Moulds and cassettes wait in molten wax in two lift-out trays of an embedding station; this piece is a tray's floor and its two long sides. Separate end plates, 1.5 mm thick and carrying the grips, close it at left and right. The tray passes through a deck opening 183 mm wide and 169 mm from front to rear, stands on the flat floor of a heated well, and has a lid 70 mm above that floor. It must hold 1.2 L at up to 70 °C without slopping when it is carried, about 10 N of wax. With two trays in each station, 300 bodies a year are needed.

A U bent from one sheet has no seam along floor or long sides, so only the two ends need a tight weld. Aluminium 5052-H32 of 1.5 mm bends at an inside radius of 1.5 mm, welds well and passes the well's heat into the wax.

The body is 177 mm long, which the end plates bring to 180 mm, and 166 mm across the sides. That leaves 1.5 mm all round in the deck opening, enough to lift the tray straight out.

The sides are 66.5 mm high and stay 3.5 mm below the lid. Inside, 177 × 163 mm of floor puts 1.2 L at a depth of 42 mm, so 23 mm of wall stands above the wax when the tray is carried. The floor is plain and flat, to lie on the well.

CAD program (build123d, mm):

```python
"""Tray body."""

import math
from build123d import *

UP = (0, 0, 1)
LEFT = (-1, 0, 0)
RIGHT = (1, 0, 0)
FORE = (0, -1, 0)
AFT = (0, 1, 0)
TRAY_W = 180
TRAY_L = 166
TRAY_H = 66.5
TRAY_T = 1.5


def between(x, y, z, mode=Mode.ADD):
    """A block between three pairs of limits."""
    with Locations((min(x), min(y), min(z))):
        Box(abs(x[1] - x[0]), abs(y[1] - y[0]), abs(z[1] - z[0]), align=Align.MIN, mode=mode)


width = TRAY_W - 2 * TRAY_T
length = TRAY_L
t = TRAY_T
legs = {FORE: TRAY_H, AFT: TRAY_H}

x0, x1, y0, y1 = [sign * (size / 2 - 2 * t * (side in legs)) for side, sign, size in ((LEFT, -1, width), (RIGHT, 1, width), (FORE, -1, length), (AFT, 1, length))]
runs = {RIGHT: ((x1, y1), y1 - y0), AFT: ((x0, y1), x1 - x0), LEFT: ((x0, y0), y1 - y0), FORE: ((x1, y0), x1 - x0)}
with BuildPart() as sheet:
    between((x0, x1), (y0, y1), (0, t))
    for side, high in legs.items():
        corner, run = runs[side]
        along, way = Vector(side).cross(Vector(UP)), math.copysign(1, high)
        with BuildSketch(Plane((*corner, t * (high < 0)), x_dir=side, z_dir=along * way)):
            with BuildLine():
                RadiusArc((0, 0), (2 * t, 2 * t), -2 * t)
                Polyline((2 * t, 2 * t), (2 * t, abs(high)), (t, abs(high)), (t, 2 * t))
                RadiusArc((t, 2 * t), (0, t), t)
                Line((0, t), (0, 0))
            make_face()
        extrude(amount=run, dir=along)

result = sheet.part
```
